In a syringe pump's sliding block, this part couples the block to a greased lead screw and lets go when a button is pressed. The screw is 10 mm across with 1 mm lead, a groove 0.55 mm deep and flanks leaning 5°. It works in a 13 mm cross bore, square to the screw; from the screw's axis, the block's front face is 42 mm forward, a fixed 6 mm guide rod crosses the bore 30 mm forward, the 13 mm bore ends 15 mm behind, and a spring, 8 mm across, pushes forward from behind, with 14.4 N when its front end is 10 mm behind. The button, on an M5 stud 7.5 mm long, stops on the front face after 3 mm of travel; thrust along the screw is 157 to 200 N running and up to 300 N when stalled, and 1,000 parts a year are needed.

The spring pushes forward, so the thread must sit behind the screw: pressing the button moves it away. I turn a 12.95 mm brass spindle, 55 mm long, and single-point the thread across it. Brass runs well on a steel screw.

The thread copies the screw's form, with 0.5 mm of engagement and 0.06 mm of backlash. At 157 N the 5° flanks push the nut out with 13.7 N, less than the spring. Above 165 N only friction keeps it in.

- The cross hole is 9 mm at the thread and relieved to 10.6 mm towards the front, so the released screw has at least 0.3 mm all round.
- A 6.6 mm slot, lengthened by the 3 mm stroke, passes the guide rod. The rod keeps the nut from turning or falling out.
- The front end stands 3 mm proud of the block, which sets the button's travel.
- The M5 hole runs into the rod slot and leaves 8.7 mm of full thread.

The part in CadQuery (millimetres):

```python
"""Half nut."""

import math
import cadquery as cq

ROD_Y = 30
LEAD = 1
THREAD_ANGLE = 10
THREAD_TIP = 0.48
NUT_D = 13
PLAY = 0.05
NUT_Y = (-45, 10)
NUT_MINOR, NUT_MAJOR = 9, 10.06  # leaves 0.06 of backlash
NUT_RELIEF_D, NUT_RELIEF_Y, RELEASE = 10.6, 1.2, 3
NUT_SLOT_W = 6.6
BUTTON_STUD = 5
BUTTON_HOLE_L = 11.5


def thread_groove(root, mouth):
    """One right-hand turn of the thread's groove, between two radii."""
    tip = THREAD_TIP / 2
    wide = tip + abs(mouth - root) * math.tan(math.radians(THREAD_ANGLE / 2))
    return (
        cq.Workplane("XZ")
        .polyline([(root, -tip), (mouth, -wide), (mouth, wide), (root, tip)])
        .close()
        .sweep(cq.Wire.makeHelix(LEAD, LEAD, root), isFrenet=True)
    )


nut = (
    cq.Workplane("ZX", origin=(0, NUT_Y[0], 0))
    .circle((NUT_D - PLAY) / 2)
    .extrude(NUT_Y[1] - NUT_Y[0])
    .faces("<Y")
    .workplane()
    .hole(BUTTON_STUD, BUTTON_HOLE_L)
)

bore = cq.Workplane("YZ").circle(NUT_MINOR / 2).extrude(NUT_D, both=True)
relief = (  # the thread is left on the far side only
    cq.Workplane("YZ")
    .center(-(RELEASE + NUT_RELIEF_Y) / 2, 0)
    .slot2D(RELEASE - NUT_RELIEF_Y + NUT_RELIEF_D, NUT_RELIEF_D)
    .extrude(NUT_D, both=True)
)
rod_slot = (  # the front rod keeps the nut in, and square
    cq.Workplane("YZ")
    .center(-ROD_Y - RELEASE / 2, 0)
    .slot2D(RELEASE + NUT_SLOT_W, NUT_SLOT_W)
    .extrude(NUT_D, both=True)
)
nut = nut.cut(bore).cut(relief).cut(rod_slot)

groove = thread_groove(NUT_MAJOR / 2, NUT_MINOR / 2 - 0.1).val()
for n in range(NUT_D + 2):  # the screw's own form
    x = (n - NUT_D // 2 - 1.5) * LEAD
    turn = cq.Plane(origin=(x, 0, 0), xDir=(0, -1, 0), normal=(1, 0, 0))
    nut = nut.cut(groove.moved(cq.Location(turn)))

result = nut
```
